Two identical burners heat a gas range's oven, one under its floor and one, upside down, below its roof, so 200,000 are needed a year. Each burns 4.4 kW of natural gas in two long rows, left and right. With zero at the front end, where a welded bracket closes and carries it, the oven's rear wall is at 430 mm and has a 27.2 mm hole. Just behind the wall a jet with a 7 mm nose blows forward into the burner, at 438 mm. A glow igniter stands 26 mm to one side of the axis, its hot part at 350 to 392 mm, and must light both rows. A sliding sleeve, held by a 2.9 mm tapping screw at 416 mm, sets the air. Metal temperature: 450 °C.

Stainless 430 tube stands 450 °C without a coat that could clog small holes. A 25 x 1 mm tube leaves 1.1 mm all round in the wall's hole, enough for a thin sleeve. It is cut to 443 mm, so the jet's nose sits 5 mm inside the open mouth and draws air in round itself.

Each side has 58 ports of 2 mm, every 6 mm from 15 to 357 mm, punched straight through both walls on the tube line. Only the last of them reach the igniter, and only on one side. At 357 mm I therefore add an arc of 11 ports over the tube, 15 degrees or 3.3 mm apart, along which the flame runs to the far row.

All 127 ports open about 400 mm², which makes 11 W/mm² at 4.4 kW. Whether the flame stays on its ports at that rate is to be tested. A 2.2 mm hole at 416 mm takes the sleeve's screw.

The part in CadQuery (millimetres):

```python
"""Oven burner. Along +y from its shut end; the jet blows into the open end and draws air in with it."""

import cadquery as cq

FIRE = (25, 1)
FIRE_L = 443
FIRE_PORT = 2
FIRE_PORTS = [15 + 6 * k for k in range(58)]
CARRY_OVER = range(-75, 76, 15)  # bearings of the ports that lead the flame from the igniter's row to the other
SHUTTER_SCREW = 416
SHUTTER_PILOT = 2.2


def tube(d, wall, length):
    return cq.Workplane("XZ").circle(d / 2).circle(d / 2 - wall).extrude(-length)


p = tube(*FIRE, FIRE_L)

ports = (
    cq.Workplane("YZ")
    .pushPoints([(y, 0) for y in FIRE_PORTS])
    .circle(FIRE_PORT / 2)
    .extrude(FIRE[0], both=True)
)
p = p.cut(ports)

peg = cq.Workplane("XY", origin=(0, FIRE_PORTS[-1], 10)).circle(FIRE_PORT / 2).extrude(FIRE[0] - 10)
for a in CARRY_OVER:
    p = p.cut(peg.rotate((0, 0, 0), (0, 1, 0), a))

pilot = (
    cq.Workplane("XY", origin=(0, SHUTTER_SCREW, FIRE[0] / 2))
    .circle(SHUTTER_PILOT / 2)
    .extrude(3, both=True)
)
p = p.cut(pilot)

result = p
```
